A gauge slide on a jig is locked to its guide by a pin that the fitter pulls by hand, many times a shift. Design the pin; twenty a year.

- Depths count from the slide's outer face. The slide is 19 mm thick, and so is the guide behind it.
- Two hardened bushes, bore 8.02 mm, lie at 9 to 19 mm in the slide and 19 to 29 mm in the guide. At the slide's outer face the hole is 9 mm wide. Play must be about 0.03 mm.
- Behind them an O-ring, 7.6 mm bore, keeps the pin home. The pin must enter it without cutting it.
- A fixed dog, 2.5 mm across, points at the pin's axis from one side at 4 mm depth and ends 3 mm from the axis. It must stop the pull at 20 mm and keep the pin from turning.
- Pulled, the pin must free the guide but stay in the slide.
- A 6 mm cross bar, 65 mm long, is the grip. Leave room for fingers under it.
- Side load: under 100 N.

Wear, not strength, rules here: the pin runs in hardened bushes. O1 tool steel is turned, hardened to 58 HRC and ground to 7.99 mm, which gives the 0.03 mm of play.

The shank is 38 mm long, through both blocks. After a pull of 20 mm its tip lies at 18 mm depth, 1 mm inside the slide, so the guide is free. The tip tapers to 6 mm over its last 2 mm and slips into the 7.6 mm ring.

A slot 3 mm wide and 23 mm long takes the dog. Its floor is 2.5 mm from the axis, 0.5 mm clear of the dog. Its inner end stops the pull, and its sides keep the cross bar level.

The 11 mm head stops on the slide's face. Its cross hole, 0.02 mm under size for a press fit, is 36 mm out, which leaves 33 mm for fingers. A 0.5 mm root radius eases the shoulder.

The model, in build123d:

```python
"""Lock pin. The fixed dog runs in its slot: the pin stays in the slide, with its cross bar level.

With the pin home, z = 0 is the slide's outer face and z points out of the slide: depths are negative.
"""

from build123d import *

OFF_SIZE = 0.02  # a seat is so much under size for a pressed pin or key, and over it for a slip fit
ROOT_R = 0.5
BUSH_F7 = 0.02
LOCK_D = 8
LOCK_PLAY = 0.03
LOCK_L = 38
LOCK_HEAD = 11
LOCK_HEAD_L = 42
LOCK_BAR_AT = 36
LOCK_PULL = 20
LOCK_PIN_D = LOCK_D + BUSH_F7 - LOCK_PLAY
CATCH_DOG = 2.5
CATCH_AT = 4
CATCH_SLOT_W, CATCH_SLOT_FLOOR = 3, 2.5
BAR_D = 6
X = Vector(1, 0, 0)


def face_at(at, out):
    """A place at that point, with its z along out."""
    return Plane(at, z_dir=out).location


def turned(*outline, roots=()):
    """A round piece about z, through these (diameter, z) points; those in roots are rounded."""
    with BuildPart() as piece:
        with BuildSketch(Plane.XZ) as half:
            Polygon(*((d / 2, z) for d, z in outline), align=None)
            for d, z in roots:
                fillet(half.vertices().sort_by_distance((d / 2, z, 0))[0], ROOT_R)
        revolve(axis=Axis.Z)
    return piece.part


def lock_pin_blank():
    d = LOCK_PIN_D
    return turned((0, -LOCK_L), (d - 2, -LOCK_L), (d, 2 - LOCK_L), (d, 0), (LOCK_HEAD, 0), (LOCK_HEAD, LOCK_HEAD_L - 1), (LOCK_HEAD - 2, LOCK_HEAD_L), (0, LOCK_HEAD_L), roots=[(d, 0)])


blank, spare = lock_pin_blank(), CATCH_SLOT_W - CATCH_DOG
with BuildPart() as pin:
    add(blank)
    with BuildSketch(Plane.YZ.offset(-CATCH_SLOT_FLOOR)), Locations((0, (spare - LOCK_PULL) / 2 - CATCH_AT)):
        SlotOverall(LOCK_PULL + CATCH_DOG + spare, CATCH_SLOT_W, rotation=90)
    extrude(amount=-LOCK_D, mode=Mode.SUBTRACT)
    with Locations(face_at((0, 0, LOCK_BAR_AT), X)):
        Hole((BAR_D - OFF_SIZE) / 2)

result = pin.part
```
